Four 12 mm steel balls lock a robot tool changer, and this part drives them outward as a piston pushes it down by up to 11 mm. It seats against the shoulder of a 15.9 mm rod with a 9.97 mm pilot, 2.5 mm long, and an M5 button-head screw from below, and slides in a 24 mm hardened bore. The balls sit at 45, 135, 225 and 315°, 12.8 mm below the shoulder when the piston is up; their centres must then be free to retreat to a radius of 13 mm, must stand at 16.26 mm after 9 mm of stroke, and must not be pushed in below 16 mm if air fails and only a spring, with some 50 N, still presses the piston down. The push is 661 to 1,117 N, greased, and has to become at least 2 kN of radial force in all; part and screw head may hang 15.8 mm below the shoulder. 300 a year.

The balls need long travel first and high force last, so each runs in a track with three slopes. A 35° entry ramp moves it out quickly. A straight land at a floor radius of 10.1 mm then holds its centre at 16.1 mm, and no radial force can push that back; without air, the spring keeps the part from drifting off the land. Last comes an 8° ramp, which multiplies the push by 7.1 before friction: 661 N becomes 4.7 kN, leaving room for friction. The ramp runs on past 9 mm of stroke to take up tolerances and wear.

The tracks are hollow, with a radius of 8 mm round a 6 mm radius ball, which lowers the contact pressure to an estimated 2.9 GPa. That still needs 100Cr6 hardened right through. The blank is turned and the tracks milled; after hardening, ribs, seat and tracks are ground.

The ribs left between the tracks, 23.96 mm across, guide the part in its bore. A length of 12 mm leaves room for the screw head.

CAD program (CadQuery, mm):

```python
"""Cam. z = 0 is its tip; the rod's shoulder lies at z = 12. Hard right through. Greased, at the full push of 1,117 N, a ball presses
on its track with 2.9 GPa; the static limit of the steel is 4.2."""

import cadquery as cq
from math import cos, radians, sin, tan

EDGE, ROOT = 0.5, 0.5  # chamfers of rims and of holes; radius in the corners of hardened pieces
M5_CLEAR = 5.5
BALL_COUNT = 4
BALL_ANGLE = 45
CAM_D = 23.96
CAM_L = 12
CAM_SEAT_D = 10
CAM_SEAT_H = 3
TRACK_R, TRACK_BLEND, LAND_R, LAND_START, LAND_END, CREST_R = 8, 1, 10.1, 5.8, 7.5, 10.6
ENTRY_ANGLE = 35
LOCK_ANGLE = 8
LOCK_END = LAND_END + (CREST_R - LAND_R) / tan(radians(LOCK_ANGLE))


def track_axis():
    """The centre line of a ball track, as (radius, z): entry ramp, blend, safety land, locking ramp, crest."""
    entry, blend = radians(ENTRY_ANGLE), TRACK_R + TRACK_BLEND
    land_z, mitre = LAND_START + TRACK_BLEND * tan(entry / 2), TRACK_R * tan(radians(LOCK_ANGLE / 2))
    ramp_r, ramp_z = LAND_R - TRACK_BLEND + blend * cos(entry), land_z - blend * sin(entry)
    return [(ramp_r - TRACK_R * tan(entry), ramp_z - TRACK_R), (ramp_r, ramp_z), (LAND_R + TRACK_R, land_z),
            (LAND_R + TRACK_R, LAND_END - mitre), (CREST_R + TRACK_R, LOCK_END - mitre), (CREST_R + TRACK_R, CAM_L + 1)]


def ball_track():
    start, ramp_end, land_start, land_end, crest_start, crest_end = track_axis()
    path = (
        cq.Workplane("XZ")
        .moveTo(*start)
        .lineTo(*ramp_end)
        .tangentArcPoint(land_start, relative=False)
        .lineTo(*land_end)
        .lineTo(*crest_start)
        .lineTo(*crest_end)
        .wire()
    )
    entry = radians(ENTRY_ANGLE)
    section = cq.Plane(origin=(start[0], 0, start[1]), xDir=(0, 1, 0), normal=(sin(entry), 0, cos(entry)))
    return cq.Workplane(section).circle(TRACK_R).sweep(path, transition="right")


track = ball_track()
cam = cq.Workplane("XY").circle(CAM_D / 2).extrude(CAM_L).edges("%CIRCLE").chamfer(EDGE)
for i in range(BALL_COUNT):
    cam = cam.cut(track.rotate((0, 0, 0), (0, 0, 1), BALL_ANGLE + i * 360 / BALL_COUNT))

cam = (
    cam.faces(">Z").workplane(origin=(0, 0, CAM_L))
    .cskHole(CAM_SEAT_D, CAM_SEAT_D + 2 * EDGE, 90, depth=CAM_SEAT_H)
    .faces(">Z").workplane(origin=(0, 0, CAM_L))
    .hole(M5_CLEAR)
)
cam = (
    cam.edges("%CIRCLE")
    .filter(lambda e: abs(e.radius() - CAM_SEAT_D / 2) + abs(e.Center().z - (CAM_L - CAM_SEAT_H)) < 0.001)
    .fillet(ROOT)
)

result = cam
```
